Heavy electrics stand in the bottom of a mobile robot's cabinet, and they need a floor that also takes their screws; 50 cabinets are built a year. From the cabinet's centre, the floor lies on two long rails whose inner faces are at x = ±235 and outer faces at ±275, with M5 threads at x = ±255, y = ±130 and ±390. End posts leave 880 mm of length. Two cross rails 40 mm wide also carry it at y = ±190, and four M8 bolts pass down through them at x = ±120 to the vehicle below. A cable grommet for a 40 mm hole sits at (-75, -45). On top stand a 22 kg battery, 400 mm wide and 190 mm deep, centred at y = -320, with two straps and two stops; a 4.2 kg inverter; a breaker; and the feet of a shelf with a 12.5 kg controller. With an earth terminal, they take thirteen M5 and eight M4 screws from above, where no nut can be held from below. The terminal needs bare metal.

The battery sets the thickness. It stands clear of the cross rails, but it is a stiff box 400 mm wide in a gap of 470, so its ends bear only 35 mm from the long rails. Half its weight, 108 N, at 35 mm gives 3.8 N m. Over the battery's 190 mm depth, a 2 mm sheet then sees about 30 MPa, so no folded edges or ribs are needed.

A sheet that thin holds only two or three turns of an M5 thread. The thirteen M5 and eight M4 places are therefore cut at 7.9 and 6.7 mm for serrated rivet bushes, which are pressed in from below before the floor goes in. No one then has to hold a nut under it.

Galvanised DX51D, laser-cut, needs no paint, and the earth terminal can sit straight on the zinc. At 540 x 872 mm the sheet covers most of both long rails and leaves 4 mm at each end. Holes of 9 mm pass the cabinet's bolts.

The part in CadQuery (millimetres):

```python
"""Cabinet floor."""

import math
import cadquery as cq

CLEAR = {3: 3.4, 4: 4.5, 5: 5.5, 6: 6.6, 8: 9, 10: 11}
CABINET_BOLTS = (240, 380)
STRAP_FOOT = 26
EAR = 14
CABINET_W = 550
CABINET_L = 960
TUBE = 40
RIVET_BUSH = {3: (5.5, 7.9, 3.2), 4: (6.7, 9.5, 3.8), 5: (7.9, 11.1, 4.4)}  # threads for sheet: hole, body, its height
POST_X = (CABINET_W - TUBE) / 2
RAIL_SCREWS = (-390, -130, 130, 390)
GROMMET = (40, 32)
FLOOR_GROMMET = (-75, -45)
EARTH_AT = (130, -150)
TRAY_T = 2
SHELF_Y = 205
SHELF = (464, 400)

# Bought boxes that stand on z = 0: size, and the axis that the mounting flanges lie on
UNITS = {
    "Arm battery": ((400, 190, 200), ""),
    "Battery breaker": ((80, 90, 104), "y"),
    "Inverter": ((180, 260, 85), "x"),
}
TRAY_UNITS = {"Arm battery": (0, -320), "Battery breaker": (20, -95), "Inverter": (0, 235)}
BATTERY_STRAPS = (-50, 50)
BATTERY_STOP = (100, 16)
STOP_HOLES = 70


def polar(r, angle):
    return r * math.cos(math.radians(angle)), r * math.sin(math.radians(angle))


def circle(pcd, count, start=0):
    """Points on a bolt circle."""
    return [polar(pcd / 2, start + 360 * k / count) for k in range(count)]


def grid(x, y):
    """The four corners of a centred rectangle."""
    return [(i * x / 2, j * y / 2) for i, j in ((1, 1), (-1, 1), (-1, -1), (1, -1))]


def moved(points, centre):
    return [(x + centre[0], y + centre[1]) for x, y in points]


def unit_holes(name, centre=(0, 0)):
    """The mounting holes of a bought unit."""
    (long, wide, _), ears = UNITS[name]
    span, pitch = (long + EAR, wide - 24) if ears == "x" else (wide + EAR, long - 24)
    holes = grid(span, min(pitch, 340)) if pitch > 60 else [(span / 2, 0), (-span / 2, 0)]
    return [(centre[0] + (a if ears == "x" else b), centre[1] + (b if ears == "x" else a)) for a, b in holes] if ears in ("x", "y") else []


def strap_holes(name, centre):
    (long, _, _), _ = UNITS[name]
    return [(centre[0] + s * (long / 2 + STRAP_FOOT - 7), centre[1]) for s in (1, -1)]


def battery_stops(name, centre, sides):
    (_, wide, _), _ = UNITS[name]
    return [(centre[0], centre[1] + s * (wide + BATTERY_STOP[1]) / 2) for s in sides]


TRAY_STOPS = battery_stops("Arm battery", TRAY_UNITS["Arm battery"], [1, -1])


def stop_screws(centres):
    return [p for centre in centres for p in moved(circle(STOP_HOLES, 2), centre)]


LONG_RAIL = CABINET_L - 2 * TUBE
RAIL_HOLES = [(s * POST_X, y) for s in (1, -1) for y in RAIL_SCREWS]
SHELF_SCREWS = [(x, SHELF_Y + y) for x, y in grid(SHELF[0] - 60, SHELF[1] + 2 * STRAP_FOOT - 18)]
BATTERY_STRAP_AT = [(0, TRAY_UNITS["Arm battery"][1] + y) for y in BATTERY_STRAPS]
FLOOR_NUTS = SHELF_SCREWS + [EARTH_AT] + stop_screws(TRAY_STOPS) + [p for centre in BATTERY_STRAP_AT for p in strap_holes("Arm battery", centre)]
TRAY_SCREWS = [p for name, centre in TRAY_UNITS.items() for p in unit_holes(name, centre)]

floor = (
    cq.Workplane("XY")
    .rect(CABINET_W - 10, LONG_RAIL - 8)
    .extrude(TRAY_T)
    .edges("|Z")
    .fillet(4)
    .faces(">Z")
    .workplane(origin=(0, 0, TRAY_T))
    .pushPoints(RAIL_HOLES)
    .hole(CLEAR[5])
    .pushPoints(grid(*CABINET_BOLTS))
    .hole(CLEAR[8])
    .pushPoints(TRAY_SCREWS)
    .hole(RIVET_BUSH[4][0])
    .pushPoints(FLOOR_NUTS)
    .hole(RIVET_BUSH[5][0])
    .pushPoints([FLOOR_GROMMET])
    .hole(GROMMET[0])
)

result = floor
```
